- The inner side and floor of the left wheel's trailing arm on an indoor robot. 25 a year.
- Datum: ground under the wheel axle, in the robot's middle plane; x to the left, y to the rear, z up. Axle at z 100, wheel middle at x 200.
- Gearmotor: face at x 112, body inboard. Boss 30 mm on the axle; four M5 threads on a 58 mm square centred 15 mm above the axle. It must drop in from above.
- Outer side plate: inner face at x 168, four 5.5 mm holes at y ±25 and ±70, z 51. It turns on the same pivot screw and has the same stop pads.
- Pivot: 10 mm screw along x at y -112, z 56. Its fixed block fills x 117 to 167, y -132 to -92.
- Spring: 30 mm across, its seat at x 142, y 70, z 40, held by one M4 screw.
- Base plate: underside at z 70. It must stop the arm at 4.5° down and 7° up. Its window spans x 110 to 178, y -54 to 96.
- Load: up to 220 N at the tyre; 16 N m peak motor torque.

One folded piece can hold motor, spring and outer plate in relation to each other, so I cut 4 mm S235 by laser, bend it twice and zinc plate it. The inner wall takes the motor, the floor the spring, and a short lip the outer plate.

A slot 30.4 mm wide, open at the top, lets the motor's boss drop onto the axle line. Four 5.5 mm holes then fix it.

Only the inner wall runs forward to the pivot. Its 10 mm hole must fit the screw closely, and a laser holds only about 0.1 mm, so cut it at 9.7 mm and ream it to 10 H7 after plating. Floor and lip end at y -86, clear of the block. The wall's upper edge has two pads, 28 mm before and 52 mm behind the pivot, cut at the swing's end angles so that they meet the plate flat.

The tyre hangs 34 mm outside the lip's middle: 220 x 34 = 7,500 N mm. On a floor 176 mm long and 4 mm thick (469 mm³) that is 16 MPa, so the sheet is chosen for its threads: M5 in the lip, M4 in the floor.

The model, in FreeCAD:

```python
"""Drive bracket left."""

import math
import FreeCAD as App
import Part
from FreeCAD import Vector

CLEAR = {2.5: 2.9, 3: 3.4, 4: 4.5, 5: 5.5, 6: 6.6}  # clearance holes
PLATE_Z = 70
WHEEL_D = 200
BRACKET_T = 4
BRACKET_W = 90
BRACKET_IN = 112
BRACKET_OUT = 172
BRACKET_TOP = 153
SWING_X, SWING_Y, SWING_Z, SWING_RANGE = (BRACKET_IN + BRACKET_OUT) / 2, -112, 56, (-4.5, 7)
SWING_FLOOR, SWING_SIDE, SWING_TAIL, SWING_STOPS, SWING_PAD = 40, 58, 90, (-28, 52), 6  # the stops lie before and behind the pivot
LIP_END, LIP_SCREWS = -86, [(y, 51) for y in (-70, -25, 25, 70)]  # the bracket's floor and lip end behind the pivot block
PIVOT_D = 10
SPRING_Y = 70
MOTOR_SQUARE = 70
MOTOR_RISE = 15
MOTOR_PITCH = 58
MOTOR_BOSS = 30
FAR = 400  # past the whole bracket
X, Z = Vector(1, 0, 0), Vector(0, 0, 1)


def block(x0, x1, y0, y1, z0, z1):
    return Part.makeBox(abs(x1 - x0), abs(y1 - y0), abs(z1 - z0), Vector(min(x0, x1), min(y0, y1), min(z0, z1)))


def grid(wide, long, x=0, y=0):
    return [(x + i * wide / 2, y + j * long / 2) for i in (-1, 1) for j in (-1, 1)]


def trough(x0, x1, floor, top, radius):
    """A long block along y with its two lower edges rounded."""
    body = block(x0, x1, -FAR, FAR, floor, top)
    edges = [e for e in body.Edges if e.BoundBox.YLength > 1 and abs(e.CenterOfMass.z - floor) < 0.01]
    return body.makeFillet(radius, edges)


AXLE_Z = WHEEL_D / 2
MOTOR_SCREWS = grid(MOTOR_PITCH, MOTOR_PITCH, 0, MOTOR_RISE)


def arm_side(top, foot):
    """A side of the arm, drawn in y and z and extruded along x, with the pivot's hole. Its two pads meet the plate's underside at the ends of the swing."""
    pivot, under = Vector(0, SWING_Y, SWING_Z), PLATE_Z - SWING_Z
    toe, heel = ([pivot + App.Rotation(X, -angle).multVec(Vector(0, y - math.copysign(k, y), under)) for k in (0, SWING_PAD)]
                 for y, angle in zip(SWING_STOPS, SWING_RANGE))
    edge = BRACKET_W / 2
    points = [Vector(0, y, z) for y, z in ((toe[0].y, foot), (SWING_TAIL, foot), (SWING_TAIL, SWING_SIDE), (edge, SWING_SIDE),
                                           (edge, top), (-edge, top), (-edge, SWING_SIDE))]
    points += [*heel, pivot + Vector(0, 0, under - 3), *toe[::-1]]
    side = Part.Face(Part.makePolygon(points + [points[0]])).extrude(X * FAR)
    corners = [e for e in side.Edges if e.BoundBox.XLength > 1 and abs(e.CenterOfMass.z - SWING_SIDE) < 0.01]
    side = side.makeFillet(5, corners)
    return side.cut(Part.makeCylinder(PIVOT_D / 2, FAR, pivot, X))


# the folded sheet, bent at an inner radius of its thickness
bracket = trough(BRACKET_IN, BRACKET_OUT - BRACKET_T, SWING_FLOOR - BRACKET_T, BRACKET_TOP, 2 * BRACKET_T)
bracket = bracket.cut(trough(BRACKET_IN + BRACKET_T, BRACKET_OUT - 2 * BRACKET_T, SWING_FLOOR, FAR, BRACKET_T))
bracket = bracket.cut(block(SWING_X, FAR, -FAR, FAR, SWING_SIDE, FAR))

bracket = bracket.common(arm_side(BRACKET_TOP, SWING_FLOOR - BRACKET_T)).removeSplitter()
bracket = bracket.cut(block(BRACKET_IN + BRACKET_T, FAR, -FAR, LIP_END, 0, FAR))
bracket = bracket.cut(block(0, FAR, -FAR, LIP_END, 0, SWING_FLOOR + BRACKET_T + 1))

# the motor drops into this notch
r = (MOTOR_BOSS + 0.4) / 2
left, low, right = Vector(BRACKET_IN, -r, AXLE_Z), Vector(BRACKET_IN, 0, AXLE_Z - r), Vector(BRACKET_IN, r, AXLE_Z)
rise = Z * MOTOR_SQUARE
notch = Part.Wire([Part.Arc(left, low, right).toShape(),
                   Part.LineSegment(right, right + rise).toShape(),
                   Part.LineSegment(right + rise, left + rise).toShape(),
                   Part.LineSegment(left + rise, left).toShape()])
cuts = [Part.Face(notch).extrude(X * BRACKET_T)]
cuts += [Part.makeCylinder(CLEAR[5] / 2, BRACKET_T, Vector(BRACKET_IN, y, AXLE_Z + z), X) for y, z in MOTOR_SCREWS]
cuts += [Part.makeCylinder(5 / 2, BRACKET_T, Vector(BRACKET_OUT - BRACKET_T, y, z), -X) for y, z in LIP_SCREWS]
cuts.append(Part.makeCylinder(4 / 2, BRACKET_T, Vector(SWING_X, SPRING_Y, SWING_FLOOR), -Z))
for tool in cuts:
    bracket = bracket.cut(tool)

result = bracket.removeSplitter()
Part.show(result)
```
